A pool cleaner's hatch is kept shut by a sprung bolt under its lower end. The hatch should click shut when pressed, and hold when someone tugs it outward with 30 N.

Lengths are from the lower edge of the opening, positive up the hatch; depths are from its outer face. The catch's underside is 4.0 mm deep over the bolt's width, and its edge lies 0.4 to 0.9 mm beyond the opening. The hatch's sliding face is 4.0 mm deep. Near 20 mm the bolt passes a window 10 mm wide, whose floor is 7.0 mm deep.

An ASA thumb piece, to be joined for good, has two 3 mm pegs, 2.5 mm long, at 22 and 28 mm. Its body, 9.6 mm wide and 4.2 mm thick, lies on the bolt from 9 to 31.5 mm, and is solid but for a pocket 5.6 mm wide from 11.2 to 17.5 mm. A coil spring, 3.6 mm inside and 16 mm long when fitted, lies 5.9 mm deep and seats on the hatch at 52 mm. It pushes with 2.7 to 4.6 N. The stroke is 3.5 mm. Wet, chlorinated; 30,000 a year.

The bolt is moulded in ASA, so that it cements to the thumb piece. Its shape follows the way it slides. The stem is 9.6 mm wide and 2.8 mm thick, to pass the 10 × 3 mm window. Ahead of the window it widens to a head 14 mm wide and 4.4 mm thick, for more length on the catch.

The tip reaches 2 mm beyond the opening, so it bites 1.1 to 1.6 mm under the catch. A 30 N tug on about 14 × 1.1 mm is 2 MPa. Bending counts for more: the catch presses the tip inward about 20 mm ahead of the window's floor, which makes 600 N·mm. The stem alone (9.6 × 2.8² / 6 = 12.5 mm³) would see 48 MPa, about where ASA yields. So the thumb piece must be cemented over its whole underside, not by its pegs alone: together they are 7.0 mm thick at the window (78 mm³) and see 8 MPa there, and less than twice that beside the pocket. Drawn back by 3.5 mm, the tip lies 1.5 mm inside the opening and is clear. The underside of the nose is cut back at 30° from square, so pressing the hatch shut drives the bolt back without a thumb on it.

Two 3.1 mm holes take the pegs. The stem ends at 36 mm, where the spring bears, and a 9 mm peg beyond it keeps the spring in line.

The part in FreeCAD (millimetres):

```python
"""Latch bolt."""

from math import radians, tan

import FreeCAD as App
import Part
from FreeCAD import Vector

DRAFT = 1
LATCH_WIDE = 10
LATCH_BITE = 2
NOSE_ANGLE = 30
BOLT_END, BOLT_TOP, BOLT_THICK = 36, -4.1, 2.8
HEAD_END, HEAD_WIDE, HEAD_THICK = 11, 14, 4.4         # of the bolt
LATCH_PEGS, LATCH_PEG_D = (22, 28), 3
SPRING_W = -5.9


def slope(angle):
    return tan(radians(angle))


def box(u0, u1, v0, v1, start, end, draft):
    """A block from start down or up to end; it narrows on the way by the draft."""
    inset = abs(end - start) * slope(draft)
    wires = []
    for z, d in ((start, 0), (end, inset)):
        wires.append(Part.makePolygon([
            Vector(u0 + d, v0 + d, z),
            Vector(u1 - d, v0 + d, z),
            Vector(u1 - d, v1 - d, z),
            Vector(u0 + d, v1 - d, z),
            Vector(u0 + d, v0 + d, z),
        ]))
    return Part.makeLoft(wires, True, True)


low, head, stem = BOLT_TOP - BOLT_THICK, HEAD_WIDE / 2, LATCH_WIDE / 2 - 0.2
bolt = box(-LATCH_BITE, HEAD_END, -head, head, BOLT_TOP, BOLT_TOP - HEAD_THICK, 0.6)

# The nose is ramped below, so that the hatch clicks shut
ramp_top, ramp_low = BOLT_TOP + 0.5, BOLT_TOP - HEAD_THICK - 1
ramp_z = BOLT_TOP - 0.5
x_top = -LATCH_BITE - (ramp_top - ramp_z) * slope(NOSE_ANGLE)
x_low = -LATCH_BITE + (ramp_z - ramp_low) * slope(NOSE_ANGLE)
ramp = Part.Face(Part.makePolygon([
    Vector(x_top, -head - 1, ramp_top),
    Vector(x_low, -head - 1, ramp_low),
    Vector(x_top, -head - 1, ramp_low),
    Vector(x_top, -head - 1, ramp_top),
])).extrude(Vector(0, HEAD_WIDE + 2, 0))
bolt = bolt.cut(ramp)

bolt = bolt.fuse(box(HEAD_END - 1, BOLT_END, -stem, stem, BOLT_TOP, low, 0.6)).removeSplitter()

# The spring sits on a peg
corners = [(BOLT_END - 1, -1.3), (BOLT_END + 8, -1.3), (BOLT_END + 9, -0.7), (BOLT_END + 9, 0.7), (BOLT_END + 8, 1.3), (BOLT_END - 1, 1.3)]
points = [Vector(x, y, SPRING_W - 1) for x, y in corners]
peg = Part.Face(Part.makePolygon(points + points[:1])).extrude(Vector(0, 0, 2))
bolt = bolt.fuse(peg).removeSplitter()

radius = (LATCH_PEG_D + 0.1) / 2
for u in LATCH_PEGS:
    bolt = bolt.cut(Part.makeCone(radius - BOLT_THICK * slope(DRAFT), radius, BOLT_THICK, Vector(u, 0, low)))

result = bolt
Part.show(result)
```
